- Joins an end plate to a square steel tube, 120 mm wide with a 10 mm wall, that moves up and down with no counterweight. Four sit round the foot, two at the head.
- Tube: M8 threads on a 50 mm square, the first pair 13.5 mm from the tube's end. On two sides a groove 32 mm wide runs between them. Guide rails start 95 mm from the end.
- End plates: 12 mm holes for M10 x 35 screws, 88 mm apart, 75 mm from the tube's axis, with 14 mm of plate under the heads.
- Buffers, 25 mm in diameter, act on the edge away from the end plate, 76 mm from the tube's axis and 48 mm to one side of the block's middle. There are two at each end of the tube, one to a block, on the two grooved sides. At the head they are mounted there by M6 studs 8 mm long, each on the left of its block as you face it from outside, so diagonally across the tube; at the foot they strike it. About 2.5 kN each.
- Payload 100 kg. 600 a year, preferably one part.

With no counterweight the motor lifts every gram, so I use aluminium: 0.8 kg a block, where steel would be 2.4. Over six blocks that saves nearly 10 kg.

The block is 120 mm wide like the tube, 90 mm high to stop 5 mm short of the rails, and 30 mm thick. That thickness puts the M10 threads in mid-edge, exactly 75 mm from the tube's axis, and backs the buffer's whole 25 mm in that direction. The threads are 24 mm deep and the screws fill 21 mm of that, 2.1 diameters, because aluminium threads are weaker.

Four M8 screws with heads sunk 9 mm put 9 mm of thread into the tube's wall. They straddle the groove, so the block bears on solid tube at both sides.

Two M6 threads in the opposite edge fit the buffer studs. Only the head uses them, the left one in each block as you face it, so the second is a spare that could be left out. With the threads in every block one part serves all six places. Milled from bar.

The model, in CadQuery:

```python
"""Ram block. Lies on the face that meets the tube, so z = 0 is 60 mm from the tube's axis; the edge at y = 0 meets the end plate."""

import cadquery as cq

PITCH = {3: 0.5, 4: 0.7, 5: 0.8, 6: 1, 8: 1.25, 10: 1.5, 12: 1.75, 16: 2}
CORE = {4: 3.3, 5: 4.2, 6: 5, 8: 6.8, 10: 8.5, 12: 10.2, 16: 14}  # tap drills
CLEAR = {4: 4.5, 5: 5.5, 6: 6.6, 8: 9, 10: 11}
CBORE = {4: 8, 5: 10, 6: 11, 8: 14.5, 10: 18}
SINK = {4: 5, 5: 6, 6: 7, 8: 9, 10: 11}
RUN_OUT = 4  # pitches drilled past a blind thread
FACE_THREAD, EDGE_THREAD = 12, {5: 13, 6: 14, 8: 17, 10: 24}  # depths of blind threads


def grid(dx, dy, x=0, y=0):
    return [(x + i * dx / 2, y + j * dy / 2) for i in (-1, 1) for j in (-1, 1)]


def row(middle, pitch, count):
    return [middle + (k - (count - 1) / 2) * pitch for k in range(count)]


RAM = 120
Z_STOP_OFF = 48
Z_BUFFER_OUT = 76
RAM_BLOCK_H, RAM_BLOCK_T, RAM_BLOCK_EDGE = 90, 30, 88
RAM_BLOCK_HOLES = grid(50, 50, 0, 38.5)


def blind_thread(body, workplane, points, d, depth):
    return (
        body.copyWorkplane(workplane)
        .pushPoints(points)
        .hole(d, depth)
        .pushPoints(points)
        .hole(CORE[d], depth + RUN_OUT * PITCH[d])
    )


part = (
    cq.Workplane("XY")
    .box(RAM, RAM_BLOCK_H, RAM_BLOCK_T, centered=(True, False, False))
    .copyWorkplane(cq.Workplane("XY", origin=(0, 0, RAM_BLOCK_T)))
    .pushPoints(RAM_BLOCK_HOLES)
    .cboreHole(CLEAR[8], CBORE[8], SINK[8])
)
part = blind_thread(
    part,
    cq.Workplane("XZ"),
    [(x, RAM_BLOCK_T / 2) for x in row(0, RAM_BLOCK_EDGE, 2)],
    10,
    EDGE_THREAD[10],
)
part = blind_thread(
    part,
    cq.Workplane("ZX", origin=(0, RAM_BLOCK_H, 0)),
    [(Z_BUFFER_OUT - RAM / 2, s * Z_STOP_OFF) for s in (-1, 1)],
    6,
    FACE_THREAD,
)

result = part
```
